- The outer wall round the front and sides of a mobile robot's base. It hides wheels and wiring, and must come off forward in one piece for service.
- Datum: the floor under the base's centre; y points to the back.
- Above it lies a cover of 428 x 520 mm with 60 mm corners, its lower edge at z = 294. The wall must be flush with it.
- Inside, the widest neighbour is a deck of 420 x 512 mm with 56 mm corners.
- A separate door closes the back from y = 180.
- At least 25 mm must stay free above the floor.
- Two range sensors with 12 mm faces look out at 45° through the front corners, at z = 268.
- No screw may show. Trolleys and shoes scuff it.
- Ten a year, with little money for tools.

Ten a year don't pay for a mould of this size, and the shape doesn't need one: it curves in one direction only. So I take a flat strip of 3 mm ABS, routed to size with its sensor holes, and bend it hot round a form. A laser would melt the edges, and ABS gives off hydrogen cyanide when it burns. The sheet is black right through, so scuffs don't show another colour.

The bends are gentle. At 57 mm inside radius the outer skin stretches by 1.5 / 58.5, or under 3%, so the wall keeps its thickness.

A 3 mm wall on the 428 x 520 outline leaves 1 mm to the deck on each side. The wall is 263.6 mm high, from z = 30 to 0.4 mm below the cover. It stops 0.2 mm short of y = 180 and is open there, so it can draw off forward past the deck.

The two sensor holes are 13 mm wide. There are no others, and the plain inner face is left for bonded brackets.

The part in OpenSCAD (millimetres):

```openscad
// Skirt. Front and sides; open at the back, so that it draws off forward. Here z = 0 is its lower edge, 30 above the floor.

$fn = 192;

BASE_W = 428;
BASE_D = 520;
BASE_R = 60;
SKIN = 3;
SEAM = 0.4;
TOP_Z = 294;
SKIRT_Z = 30;
SKIRT_H = TOP_Z - SEAM - SKIRT_Z;
SONAR_Z = 268;
SONAR_HOLE = 13;
SKIRT_END = 180;

INNER_X = BASE_W / 2 - SKIN;
INNER_Y = BASE_D / 2 - SKIN;
INNER_R = BASE_R - SKIN;

eps = 1;

module rounded_rectangle(w, d, r) {
    offset(r = r)
        square([w - 2 * r, d - 2 * r], center = true);
}

module profile() {
    difference() {
        rounded_rectangle(BASE_W, BASE_D, BASE_R);
        rounded_rectangle(2 * INNER_X, 2 * INNER_Y, INNER_R);
        // open back
        translate([-BASE_W / 2 - eps, SKIRT_END - SEAM / 2])
            square([BASE_W + 2 * eps, BASE_D / 2]);
    }
}

// Sonar holes, square to the middle of each front corner
module sonar_holes() {
    for (side = [-1, 1])
        translate([side * (INNER_X - INNER_R), -(INNER_Y - INNER_R), SONAR_Z - SKIRT_Z])
            rotate([0, 0, side * 45])
                rotate([90, 0, 0])
                    translate([0, 0, INNER_R - 2])
                        cylinder(d = SONAR_HOLE, h = SKIN + 3);
}

difference() {
    linear_extrude(height = SKIRT_H)
        profile();
    sonar_holes();
}
```
